Design the bottom cover of a folding drone. Measure x from the centre plane, y forward from the tail face and z up from the frame's lower rim. The rim is 44 mm wide from y 102 to 39, and 53 mm or more from there to the tail. Screw seats on the frame are at (±14.5, 96, 22.2), (±26.6, 33.4, 0) and (±27.6, 7, 0). Two arms turn on upright 3 mm pins at x ±33, y 20.5, their knuckles starting at z 0.2. They stand 41° behind abeam open and 84° ahead of it folded. On each, a sprung cam with two 1 mm teeth pushes down with up to 40 N as the arm turns and must hold both positions. The arms' stops push on the frame's side walls, which the cover must brace from within: at x ±25.5, y 10.2, and at the screw bosses, x ±24.6, y 33.4. A 38 mm wide, 105 g battery slides in from the tail with its underside at z 9.9. Its port in the tail wall is 46 mm wide and open down to the rim; the cover closes it below the battery. A 2 W video module rests at z 2.1 on holes at x ±12, y 4.4 and 44.4; its 11 × 1 mm memory card lies on top of its 1 mm board, in the middle, and comes out at the tail. A screwdriver must reach upward at x ±18.5, y 7 and 57. We make 50,000 a year.

The hinge springs set the structure: each tries to push the cover off the frame with up to 40 N. A 13 mm lug under each pin runs into the rim, and ribs carry the push to the screws ahead of it and behind it, about 20 N each. The pin sits in a blind press-fit hole, 2.8 mm deep in a 3.8 mm lug. The cam's grooves are cut 6° past each arm position, so the spring keeps pushing the arm against its stop.

PC-ABS is tough enough for the lugs and moulds with 1.2 mm walls. But solid lugs would be three times as thick as the walls, so they would sink underneath and might hold voids beside the pin. Each is therefore cored from below with a ring 1.5 mm deep, 5.4 mm across inside and 10.6 mm outside; that leaves 1.2 mm under the grooves. The 2.3 mm left between the grooves may still sink a little, hidden in the ring or under the sprung cam. Two rails at x ±15.9 carry the battery on narrow edges. The video module stands on four bosses over twelve slots, 2.2 × 9 mm, that let its heat out. The card slot is 12.5 × 1.8 mm and flares by 2.2 mm for a fingertip; a slide in the mould forms it. Four 3.8 mm holes pass the screwdriver. The front two limit the bevel of the lower edge: 1.5 mm wide, it would leave only 0.15 mm of plastic beside them, too thin to fill, and 0.35 mm outside the lugs' cored rings. So it is 0.7 mm wide all round, which leaves 0.95 mm at the holes and 1.15 mm at the rings.

The model, in build123d:

```python
"""Belly cover. Here y runs toward the tail, whose face is at y = 59, and the frame's lower rim is at z = 21.8."""

import math
from functools import cache
from typing import NamedTuple
from build123d import *

WALL, DRAFT, LEAST_DRAFT = 1.2, 1.0, 0.6
PILOT = 1.4
PILOT_DRAFT = 0.8
CLEAR = 1.9
BOSS = 4.0
HEAD_ROOM = 3.6
PCB = 1.0
BELLY_Z = 18
SPLIT_Z = 21.8
HULL_Y = (-38.5, 59)
PORT_X = 22.8
POST_D = 6.2
SHELL_SCREWS = [(27.4, -70), (-27.4, -70), (18.5, 2), (-18.5, 2)]
TAIL_SCREWS = [(18.5, 52), (-18.5, 52)]
BELLY_SCREWS = [(s * x, y, z) for x, y, z in ((14.5, -37, 44), (26.6, 25.6, SPLIT_Z), (27.6, 52, SPLIT_Z)) for s in (1, -1)]  # z: of the joint
BELLY = [(22.05, -42.85, 4), (22.05, 20), (30, 22.3, 2), (38, 31.5, 5), (41, 38.5, 5), (37.5, 45.5, 5), (32.2, 54.5, 3), (24.5, 59, 5)]
RAIL_X, RAIL_START, ACCESS = 15.9, -35, 3.8  # the last: holes for the screwdriver
BELLY_KEYS = [(25.4, 48.8), (24.5, 25.6)]  # ends of the ribs that brace the frame behind the rear arms' stops
BELLY_LUG = 13  # under each rear hinge; it runs into the rim
LUG_CORE = (5.4, 10.6, 1.5)  # the ring cored into each lug from below: inner and outer diameter, and depth
BEVEL = 0.7  # width at the lower edge; a wider one leaves too little plastic beside the front access holes
BELLY_VENTS = [(x, y) for x in (-7.5, -2.5, 2.5, 7.5) for y in (-12, 0, 12)]  # about the video module
VIDEO_HOLES = [(s * 12, t * 20) for s in (1, -1) for t in (1, -1)]
VIDEO_Y = 34.6
VIDEO_Z = 23.9
VIDEO_SCREWS, CARD_SLOT = [(x, VIDEO_Y + y) for x, y in VIDEO_HOLES], (12.5, 1.8)  # in the tail, for a microSD card 11 x 1
CARD_DISH = 2.2  # the slot flares so far all round, for a fingertip
PACK_Z = (31.7, 55.7)


class Arm(NamedTuple):
    hinge: tuple  # x, y, z of the left one
    angle: float  # of the left one, open
    fold: float
    length: float
    sole: float  # underside of the beam
    pod: tuple  # underside and top of the motor pod
    eave: float
    ridge: float
    rise: tuple  # where the roof starts at the eave and at the ridge, and where it reaches its height


REAR = Arm((33, 38.5, 22), 41, -125, 111, -3, (-7, 4), 9.7, 12.3, (14, 21, 26))
PIN_D = 3
PIN_SUNK = (3.5, 3)
CAM_Z = (0.3, 1.9)
CAM_KEY = (4.75, 4.2, 4.9)
TOOTH_H, TOOTH_ROOT, TOOTH_LAND, TOOTH_FLANK = 1, 3.1, 4, 20  # the cam's teeth: height, inner radius; degrees of half a tip and of a flank
OVERRUN = 6  # the grooves run on so many degrees past the stops, so the spring holds the arm against them


def tan(degrees):
    return math.tan(math.radians(degrees))


def polar(r, degrees, about=(0, 0)):
    return about[0] + r * math.cos(math.radians(degrees)), about[1] + r * math.sin(math.radians(degrees))


def rect(x0, x1, y0, y1):
    return [(x0, y0), (x1, y0), (x1, y1), (x0, y1)]


def both(half):
    """A half outline and its mirror image in x."""
    return [*half, *[(-p[0], *p[1:]) for p in reversed(half)]]


def pair(*solids):
    return [s for solid in solids for s in (solid, solid.mirror(Plane.YZ))]


def corners(points, inset):
    """Each corner of a polygon whose sides have moved in by inset, with the ways in and out, and 1 if it is convex or -1."""
    flat = [Vector(p[0], p[1]) for p in points]
    turn = math.copysign(1, sum(a.cross(b).Z for a, b in zip(flat, flat[1:] + flat[:1])))
    for before, p, after in zip(flat[-1:] + flat, flat, flat[1:] + flat[:1]):
        a, b = (p - before).normalized(), (after - p).normalized()
        yield p + Vector(-a.Y - b.Y, a.X + b.X) * (turn * inset / (1 + a.dot(b))), a, b, math.copysign(1, turn * a.cross(b).Z)


def ring(points, z, inset=0.0, r=0.0):
    """A closed outline at height z. Corners have the radius r, or their own as a third number."""
    marks = []
    for given, (p, a, b, convex) in zip(points, corners(points, inset)):
        p, radius = p + Vector(0, 0, z), given[2] if len(given) > 2 else r
        if radius:
            radius, half = max(radius - convex * inset, 0.3), math.radians(a.get_angle(b)) / 2
            reach = radius * math.tan(half)
            marks.append((p - a * reach, p + (b - a).normalized() * radius * (1 / math.cos(half) - 1), p + b * reach))
        else:
            marks.append((p,))
    edges = []
    for mark, following in zip(marks, marks[1:] + marks[:1]):
        if len(mark) > 1:
            edges.append(Edge.make_three_point_arc(*mark))
        edges.append(Edge.make_line(mark[-1], following[0]))
    return Wire(edges)


def stack(*wires, on=Plane.XY):
    """A ruled loft through outlines."""
    return Solid.make_loft([on * wire for wire in wires], ruled=True)


def prism(points, z0, z1, inset=0.0, r=0.0, draft=DRAFT, on=Plane.XY):
    """An outline extruded from z0 to z1, narrowing by the draft as it goes."""
    return stack(ring(points, z0, inset, r), ring(points, z1, inset + abs(z1 - z0) * tan(draft), r), on=on)


def block(x0, x1, y0, y1, z0, z1, r=0.0, draft=0.0):
    return prism(rect(x0, x1, y0, y1), z0, z1, r=r, draft=draft)


def rod(d, z0, z1, at=(0, 0), draft=0.0, on=Plane.XY):
    """A cylinder from z0 to z1, or with draft a cone that narrows toward z1."""
    base, high = Plane((at[0], at[1], z0), x_dir=(1, 0, 0), z_dir=(0, 0, z1 - z0)), abs(z1 - z0)
    return on.location * (Solid.make_cone(d / 2, d / 2 - high * tan(draft), high, base) if draft else Solid.make_cylinder(d / 2, high, base))


def post(d, root, tip, at=(0, 0), on=Plane.XY):
    """A boss of diameter d at its tip, drafted from its root."""
    return rod(d, tip, root, at, -DRAFT, on)


def pilot(mouth, floor, at=(0, 0), on=Plane.XY, d=PILOT):
    """A cored hole for a thread-forming screw."""
    return rod(d, mouth, floor, at, PILOT_DRAFT, on)


def one(shape):
    """The solid that a boolean leaves."""
    return max(shape.solids(), key=lambda s: s.volume)


def teeth(wider=0.0):
    """The detent's two teeth on the X axis, or with wider (degrees) their grooves; z = 0 is the knuckle's underside.
    The flanks are radial, so they bear over their whole width."""
    tip, reach = -TOOTH_H * (1 + wider / TOOTH_FLANK), CAM_KEY[0]
    room = 0.2 * bool(wider)

    def sector(half, z):
        return ring([polar(2, -half), polar(reach + 1.5, -half), polar(reach + 1.5, half), polar(2, half)], z)

    root = TOOTH_LAND + TOOTH_FLANK + wider
    band = rod(2 * (reach + room), -2, 1) - rod(2 * (TOOTH_ROOT - room), -2, 1)
    return pair(one(stack(sector(TOOTH_LAND, tip), sector(root, 0), sector(root, CAM_Z[0] + 0.1)) & band))


def lug_cuts(arm, sunk):
    """The pin's hole and the grooves for open and folded, in the lug under a left arm."""
    past = math.copysign(OVERRUN, arm.fold)
    grooves = [Pos(*arm.hinge) * Rot(0, 0, angle) * groove for angle in (arm.angle - past, arm.angle + arm.fold + past) for groove in teeth(OVERRUN)]
    return [*grooves, rod(PIN_D - 0.02, arm.hinge[2], arm.hinge[2] - sunk, arm.hinge)]


def belly_form(inset=0.0):
    outline = both(BELLY)
    return stack(ring(outline, SPLIT_Z + inset, inset), ring(outline, SPLIT_Z - 1.5 + inset / 2, inset + 0.05), ring(outline, BELLY_Z + inset, inset * 0.75 + BEVEL))


def card_slot():
    wide, high = CARD_SLOT
    mouth = rect(-wide / 2, wide / 2, VIDEO_Z + PCB, VIDEO_Z + PCB + high)
    return stack(*[ring(mouth, WALL * f - HULL_Y[1], -flare, 0.5) for f, flare in ((1.1, 0), (0.7, 0.02), (0, CARD_DISH))], on=Plane.XZ)


@cache
def make_belly_cover():
    floor, ledge, (rx, ry, _), (inner, outer, deep) = BELLY_Z + WALL, PACK_Z[0] - 0.1, REAR.hinge, LUG_CORE
    with BuildPart() as room:
        add(belly_form(WALL))
        add(pair(rod(BELLY_LUG, BELLY_Z, SPLIT_Z + 2, (rx, ry)), block(RAIL_X, 42, ry - 0.5, ry + 0.5, BELLY_Z, SPLIT_Z + 2)), mode=Mode.SUBTRACT)
        add(pair(*[Plane((rx, ry, 0), x_dir=(x - rx, y - ry, 0), z_dir=(0, 0, 1)) * block(0, math.dist((x, y), (rx, ry)), -0.8, 0.8, BELLY_Z, SPLIT_Z + 2)
                   for x, y, _ in BELLY_SCREWS[2::2]]), mode=Mode.SUBTRACT)  # carry the detent spring's push to the screws
    with BuildPart() as cover:
        add(belly_form())
        add(room.part, mode=Mode.SUBTRACT)
        add(pair(block(RAIL_X - 0.6, RAIL_X + 0.6, RAIL_START, HULL_Y[1] - WALL + 0.3, floor - 0.3, ledge, draft=LEAST_DRAFT)))  # the battery slides on these
        add(pair(*[block(RAIL_X, x, y - 1, y + 1, floor - 0.3, SPLIT_Z + 3, draft=LEAST_DRAFT) for x, y in BELLY_KEYS]))
        add(block(0.1 - PORT_X, PORT_X - 0.1, HULL_Y[1] - WALL - 0.1, HULL_Y[1] - 0.05, SPLIT_Z - 0.5, ledge, draft=LEAST_DRAFT))  # the port's sill
        add([post(POST_D - 0.3, floor - 0.3, z, (x, y)) for x, y, z in BELLY_SCREWS] + [post(BOSS, floor - 0.3, VIDEO_Z, p) for p in VIDEO_SCREWS])
        add([rod(HEAD_ROOM, z - WALL, BELLY_Z - 1, (x, y), -LEAST_DRAFT) for x, y, z in BELLY_SCREWS], mode=Mode.SUBTRACT)
        add([rod(CLEAR, z - 2, z, (x, y)) for x, y, z in BELLY_SCREWS] + [pilot(VIDEO_Z, floor, p) for p in VIDEO_SCREWS], mode=Mode.SUBTRACT)
        add([Pos(x, VIDEO_Y + y) * block(-1.1, 1.1, -4.5, 4.5, BELLY_Z, floor, r=1) for x, y in BELLY_VENTS], mode=Mode.SUBTRACT)
        add([card_slot(), *[rod(ACCESS, BELLY_Z, floor + 1, p) for p in SHELL_SCREWS[2:] + TAIL_SCREWS]], mode=Mode.SUBTRACT)
        add(pair(one(rod(outer, BELLY_Z, BELLY_Z + deep, (rx, ry), DRAFT) - post(inner, BELLY_Z + deep, BELLY_Z, (rx, ry)))),
            mode=Mode.SUBTRACT)  # keeps the lugs from sinking
        for cut in lug_cuts(REAR, PIN_SUNK[1]):
            add(pair(cut), mode=Mode.SUBTRACT)
    return cover.part


result = make_belly_cover()
```
